Under an injection valve, a tray must catch solvent from leaking fittings and lead it to a drain.

- Datum: the bulkhead on which the valve stands, and the valve's axis, which points forward from it.
- Valve mount: 50 mm across, against the bulkhead. Fittings reach 24 mm to each side and about 95 mm forward.
- Bulkhead threads: M3, 38 mm to the right of the axis, one 35 mm below it and one 15 mm above; screws come from the front.
- Drain stub: 5.8 mm across, 12 mm right and 26 mm forward, joined without a leak.
- The tray sits in an opening from 49 mm below the axis to 26 mm above it, ending 50 mm to the right. Splashes must not pass to the right or reach the bulkhead beside the valve.
- It should hold 30 ml if the drain is blocked.
- Water, methanol, acetonitrile and ethanol. 400 a year.

Paint wouldn't last under standing solvent, so the tray is bare 304 stainless, 1 mm thick, laser-cut and folded. The rims are mitred at the five corners and welded shut from outside, then the tray is passivated.

The floor spans 72 mm across and 116 mm forward, with one corner cut off, and lies under every fitting. On the left and in front the rim is 6 mm, low enough for hands at the fittings. With 5 mm of depth over some 7,800 mm² it holds about 39 ml. The laser leaves the sheet's edges square, and they would cut those hands, so the free edges of the rims and walls are broken by 0.3 mm on both sides before the sheet is folded. So is the back wall's left end where it stands above the left rim and its weld, 16 mm that the program draws square.

The back wall and the right wall, except its front 22 mm, rise 74 mm as splash guards. The back wall is cut down to 22 mm on the left, which clears the valve mount by 2 mm, and it carries the two screw holes. A 6 mm hole takes the drain stub, which is welded in. The floor has no fall, so a thin film stays after a leak and must be wiped out.

The part in CadQuery (millimetres):

```python
"""Drip tray. The bulkhead's face is at y = 356 and the valve's axis at x = 38, z = 311; forward is -y, right is +x."""

from math import sqrt, tan
import cadquery as cq

SKIN = 1
EDGE_BREAK = 0.3  # on the cut edges that a hand meets
CABINET = 236
BULKHEAD = 356
CABINET_PLAN = [(14, BULKHEAD), (14, 289), (63, 289), (103, CABINET + SKIN), (137, CABINET + SKIN)]
NICHE_X, NICHE_LOW, NICHE_HIGH = 88, 262, 337
DRIP_RIM, DRIP_DRAIN = 6, (50, 330)
UP = cq.Vector(0, 0, 1)
DRIP_SCREWS = [(76, z) for z in (276, 326)]


def flange(corner, side, height, start, end):
    """Wall on one side of the floor, with its bend at radius SKIN; start and end are the mitres at its corners."""
    t = SKIN
    section = cq.Workplane(cq.Plane(origin=corner, xDir=UP.cross(side), normal=side))
    wall = (
        section.workplane(offset=start)
        .moveTo(0, 2 * t)
        .rect(t, height - 2 * t, centered=False)
        .extrude(side.Length - start - end)
    )
    outer, inner = t * (2 - sqrt(2)), t * (2 - sqrt(0.5))
    bend = (
        section.workplane(offset=2 * start)
        .moveTo(0, 2 * t)
        .threePointArc((outer, outer), (2 * t, 0))
        .lineTo(2 * t, t)
        .threePointArc((inner, inner), (t, 2 * t))
        .close()
        .extrude(side.Length - 2 * start - 2 * end)
    )
    return wall.union(bend)


left, right, front, tall = CABINET_PLAN[0][0], NICHE_X - 2, 240, NICHE_HIGH - NICHE_LOW - 1
outline = [(left, BULKHEAD), (left, 262), (30, front), (right, front), (right, BULKHEAD)]
corners = [cq.Vector(x, y, NICHE_LOW) for x, y in outline]
sides = [b - a for a, b in zip(corners, corners[1:] + corners[:1])]
mitres = [SKIN * tan(sides[k - 1].getAngle(sides[k % 5]) / 2) + 0.05 for k in range(6)]
heights = (DRIP_RIM, DRIP_RIM, DRIP_RIM, tall, tall)

# floor, inside the bends
tray = (
    cq.Workplane("XY", origin=(0, 0, NICHE_LOW))
    .polyline(outline)
    .close()
    .offset2D(-2 * SKIN)
    .extrude(SKIN)
)
for k in range(5):
    tray = tray.union(flange(corners[k], sides[k], heights[k], mitres[k], mitres[k + 1]))

tray = tray.cut(
    cq.Workplane("XY", origin=(right - 2, front, NICHE_LOW + DRIP_RIM))
    .box(2, 262 - front, NICHE_HIGH - NICHE_LOW - DRIP_RIM, centered=False)
)
# clears the valve mount
tray = tray.cut(
    cq.Workplane("XY", origin=(left, BULKHEAD - 2, 284))
    .box(65 - left, 2, NICHE_HIGH - 284, centered=False)
)
# free edges of the rims and walls, broken on both sides; those at the mitres stay square for the weld
# the back wall's left end is broken too above the left rim, but drawn square
free = [
    edge
    for edge in tray.edges().vals()
    if edge.BoundingBox().zmin > NICHE_LOW + DRIP_RIM - 0.1 and edge.Length() > 2 * SKIN
]
tray = tray.newObject(free).chamfer(EDGE_BREAK)
tray = tray.cut(
    cq.Workplane("XY", origin=(*DRIP_DRAIN, NICHE_LOW + SKIN)).circle(6 / 2).extrude(-8)
)
tray = tray.cut(
    cq.Workplane("XZ", origin=(0, BULKHEAD - SKIN, 0))
    .pushPoints(DRIP_SCREWS)
    .circle(3.4 / 2)
    .extrude(-8)
)

result = tray
```
